The port propeller of an uncrewed survey boat gives 45 N ahead at 3,000 rpm, turning anticlockwise seen from astern, and also runs in reverse. It takes 0.5 N m, 0.8 at the peak, from a flooded motor's bell 35 mm across. Behind the fixed motor base, which is 40 mm across, the bell reaches from 1 to 24 mm. Its end has two M3 threads on a 20 mm circle and, at right angles to them on the same circle, two 5 mm holes where cooling water leaves; the shaft, with a clip 9 mm across, stands 2.5 mm out of it. A ring of 78 mm bore surrounds the blades. The water carries line, weed and sand. We build 30 a year.

Two screws on the bell's end carry the torque: 0.8 / (2 × 0.010) = 40 N each at the peak.

- **Blades:** three, left-handed, 76 mm across, so 1 mm is left to the ring. A pitch of 75 mm gives 75 × 50 = 3.75 m/s without slip.
- **Root:** about 24 × 3 mm at the hub. With 15 N a blade acting 11 mm out, it sees 165 / 36 = 5 MPa, low for PA12.
- **Hub:** 40 mm across, flush with the base, and starting 1 mm behind it. The narrow gap hinders line and coarse sand. Its bore of 35.5 mm slips over the bell.
- **End:** a 4 mm wall takes the screws, with a 10.5 mm hole for shaft and clip. A 14 mm spinner closes the flow behind it, and two 5 mm holes let the cooling water through.

Powder printing makes the twisted blades and the hollow hub in one piece without supports.

The model, in FreeCAD:

```python
"""Left propeller."""

import math
import FreeCAD as App
import Part
from FreeCAD import Vector

CLEAR = {3: 3.4, 4: 4.5, 5: 5.5, 6: 6.6, 8: 9, 12: 12.3, 16: 16.3, 20: 20.5}  # clearance holes by thread
HUB_D = 40
SPINNER = 14
BELL_D, BELL_END, BELL_SCREW_R = 35, -24, 10
PROP_D, PROP_PITCH, PROP_BLADES, PROP_Z, PROP_END = 76, 75, 3, -14, -28
BLADE = [(15, 20, 3.4), (23, 27, 2.8), (31, 32, 2.2), (38.5, 24, 1.6)]  # radius, chord, thickness


def polar(r, degrees):
    return r * math.cos(math.radians(degrees)), r * math.sin(math.radians(degrees))


def ring(pcd, count, start=0, centre=(0, 0)):
    return [tuple(c + v for c, v in zip(centre, polar(pcd / 2, start + 360 * k / count))) for k in range(count)]


def blade_section(r, turn, chord, thick, hand):
    """A slot across the blade at radius r, turned to the pitch."""
    centre = Vector(*polar(r, turn), PROP_Z)
    side = Vector(*polar(1, turn + 90), 0)
    up = Vector(0, 0, 1)
    pitch = hand * math.atan(PROP_PITCH / (2 * math.pi * r))
    along = side * math.cos(pitch) + up * math.sin(pitch)
    across = up * math.cos(pitch) - side * math.sin(pitch)

    def point(u, v):
        return centre + along * u + across * v

    u, v = (chord - thick) / 2, thick / 2
    return Part.Wire([
        Part.LineSegment(point(-u, -v), point(u, -v)).toShape(),
        Part.Arc(point(u, -v), point(chord / 2, 0), point(u, v)).toShape(),
        Part.LineSegment(point(u, v), point(-u, v)).toShape(),
        Part.Arc(point(-u, v), point(-chord / 2, 0), point(-u, -v)).toShape(),
    ])


def propeller(hand):
    limit = Part.makeCylinder(PROP_D / 2, PROP_D, Vector(0, 0, -PROP_D / 2))
    blades = []
    for k in range(PROP_BLADES):
        turn = 360 * k / PROP_BLADES
        sections = [blade_section(r, turn, chord, thick, hand) for r, chord, thick in BLADE]
        blade = Part.makeLoft(sections, True, False, False, 8)
        blades.append(blade.common(limit).removeSplitter())
    hub = Part.makeCylinder(HUB_D / 2, -1 - PROP_END, Vector(0, 0, PROP_END))

    # spinner
    middle = Vector(0, 0, PROP_END)
    rim = Vector(HUB_D / 2, 0, PROP_END)
    tip = Vector(0, 0, PROP_END - SPINNER)
    profile = Part.Wire([
        Part.LineSegment(middle, rim).toShape(),
        Part.Ellipse(rim, tip, middle).toShape(0, math.pi / 2),
        Part.LineSegment(tip, middle).toShape(),
    ])
    spinner = Part.Face(profile).revolve(Vector(0, 0, 0), Vector(0, 0, 1), 360)
    prop = hub.multiFuse([spinner] + blades).removeSplitter()

    cuts = []
    for d, z in ((BELL_D + 0.5, BELL_END), (10.5, PROP_END)):  # room for the bell, and for the shaft's clip
        cuts.append(Part.makeCylinder(d / 2, -z, Vector(0, 0, z)))
    for x, y in ring(2 * BELL_SCREW_R, 2, 90):
        at = Vector(x, y, PROP_END - SPINNER)
        cuts.append(Part.makeCylinder(CLEAR[3] / 2, SPINNER + 5, at))
        cuts.append(Part.makeCylinder(3.2, SPINNER, at))
    for x, y in ring(2 * BELL_SCREW_R, 2):  # cooling water leaves here
        cuts.append(Part.makeCylinder(2.5, SPINNER + 5, Vector(x, y, PROP_END - SPINNER)))
    for tool in cuts:
        prop = prop.cut(tool)
    return prop.removeSplitter()


result = propeller(1).mirror(Vector(0, 0, 0), Vector(0, 1, 0))
Part.show(result)
```
